A drone motor needs its shaft. It turns in two ball bearings, carries the bell and takes a push-on propeller. Heights are from the lower bearing's underside.

The bearings fill 0 to 2 and 4.7 to 6.7 mm. Their bores measure 1.492 to 1.500 mm once seated, and their inner races are 2.25 mm across. The bell has a 2 mm H7 hole from 7.0 to 9.8 mm and must not turn on the shaft. The propeller's hub has a 1.5 mm push-fit bore and fills 9.8 to 14.8 mm. Below the bearings the frame has a hole 4 mm across and 2.28 mm deep, open underneath; the motor is put together before it is screwed to the frame, and comes off it for repair.

Lift pulls upward with 0.8 N, and torque peaks at 5.9 mN m. A crash can push the propeller sideways with 40 N at 12.4 mm. The workshop must be able to take the bell and shaft out of the bearings by hand. Quantity is 4,800 a year.

The crash load settles the material. Over the upper bearing's middle, 40 N × 6.7 mm = 268 N mm bends a 1.494 mm shaft at about 820 MPa. Soft stainless would stay bent, so this is 420, turned, hardened and then plunge ground.

The shaft is 16 mm long, from −1.7 to 14.3 mm. In the bearings it is ground to 1.488 to 1.494 mm, so it slides through by hand; only the largest shaft in the smallest bore needs a light push. At the bell it swells to 2.015 mm for a press fit, and it returns to 1.5 mm for the propeller. The swell stops at 9.7 mm, just under the propeller's seat.

A 2.25 mm collar between 6.7 and 7.0 mm does two jobs: it stops the press in the bell, and it rides on the upper bearing's inner race only.

Against lift, a groove 1.2 mm across and 0.5 mm wide takes a standard E-clip below the lower bearing, with room for a thin washer. Bending is low there, so the groove does not weaken the shaft where it matters.

The part in OpenSCAD (millimetres):

```openscad
// Motor shaft. Its clip's end is at z = 0, which lies 1.7 below the lower bearing's underside.

$fn = 96;

TUBE_TOP = 6.7;
LEAD_IN = 0.15;
LEAD_L = 0.3;
RACE_D = 2.25;
CAP_ROOF = 7;
SHAFT_D = 1.5;
SHAFT_L = 16;
SHAFT_Z = -1.7;
BEARING_PLAY = 0.006;  // the shaft is ground to 1.5 f6 below its collar, and slides through both seated bearings by hand
JOURNAL_D = SHAFT_D - BEARING_PLAY;
CAP_HOLE = 2;  // the shaft swells to press into the bell's reamed hole
CAP_PRESS = 0.015;
JOURNAL_TOP = 9.7;
GROOVE_D = 1.2;  // for a DIN 6799 clip, size 1.2; as wide as the narrowest blade
GROOVE_W = 0.5;
GROOVE_Z = -0.7;

// Half section (radius, length from the clip's end). The collar stops the press in the bell, and rides on the upper bearing.
module shaft_profile() {
    journal = JOURNAL_D / 2;
    r = SHAFT_D / 2;
    swell = (CAP_HOLE + CAP_PRESS) / 2;
    race = TUBE_TOP - SHAFT_Z;
    low = CAP_ROOF - SHAFT_Z;
    high = JOURNAL_TOP - SHAFT_Z;
    polygon([
        [0, 0],
        [r - LEAD_IN, 0],
        [journal, LEAD_L],
        [journal, race],
        [RACE_D / 2, race],
        [RACE_D / 2, low],
        [swell, low],
        [swell, high - LEAD_L],
        [r, high],
        [r, SHAFT_L - LEAD_L],
        [r - LEAD_IN, SHAFT_L],
        [0, SHAFT_L]
    ]);
}

groove = GROOVE_Z - SHAFT_Z;

difference() {
    rotate_extrude() shaft_profile();
    translate([0, 0, groove])
        linear_extrude(GROOVE_W)
            difference() {
                circle(SHAFT_D);
                circle(d = GROOVE_D);
            }
}
```
